Background: a small electric actuator moves its load with a hollow rod that slides out of a sealed case over the drive screw.

- Front end: a fork fitting screws in, M18 x 1 with a 7 mm stub, and seats on the end face.
- Rear end: the drive nut screws in, M18 x 1 with a 10 mm stub, and seats on the end face. The two seats are 154.5 mm apart.
- Outside: runs in a 20.2 mm plastic bearing, an O-ring and a wiper made for a 20 mm rod.
- Inside: a 16.5 mm disc on the screw's tip must pass along the rod between the stubs.
- Load: 750 N push and pull, 2,250 N for a moment if the motor stalls.
- Exposed to pressure washing and dirt when extended.
- 4,000 a year.

The rod is washed, wiped and sealed on its outside, so it must not rust or lose a coating: stainless 304. It starts as drawn tube, 20 mm outside with a 1.5 mm wall, which needs no deep boring. The 17 mm bore leaves 0.25 mm all round the disc on the screw's tip.

The tube is faced to 154.5 mm, because both fittings seat on its ends. It is threaded M18 x 1, 9 mm deep at the front and 12 mm at the rear, 2 mm more than each stub, so that the shoulders meet before the threads run out.

The thread leaves 1 mm of wall, or 60 mm². A stall of 2,250 N gives 38 MPa there, which is low for this steel. The outer edges are chamfered 0.3 mm. The outside is polished last, since a rough rod would wear the seals.

The model, in CadQuery:

```python
"""Push rod."""

import cadquery as cq

SMALL_ROD_D = 20
SMALL_TUBE_WALL = 1.5
SMALL_TUBE_L = 154.5
SMALL_THREAD = 18
CLEVIS_STUB = 7
SMALL_SPIGOT = 10


def tube_section(d, wall, length, thread, front, rear):
    """A push tube with a thread in each end."""
    r, i, t, c = d / 2, d / 2 - wall, thread / 2, 0.3
    return [(t, 0), (r - c, 0), (r, c), (r, length - c), (r - c, length), (t, length), (t, length - rear), (i, length - rear), (i, front), (t, front)]


SMALL_TUBE = tube_section(SMALL_ROD_D, SMALL_TUBE_WALL, SMALL_TUBE_L, SMALL_THREAD, CLEVIS_STUB + 2, SMALL_SPIGOT + 2)

result = cq.Workplane("XZ").polyline(SMALL_TUBE).close().revolve(360, (0, 0), (0, 1))
```
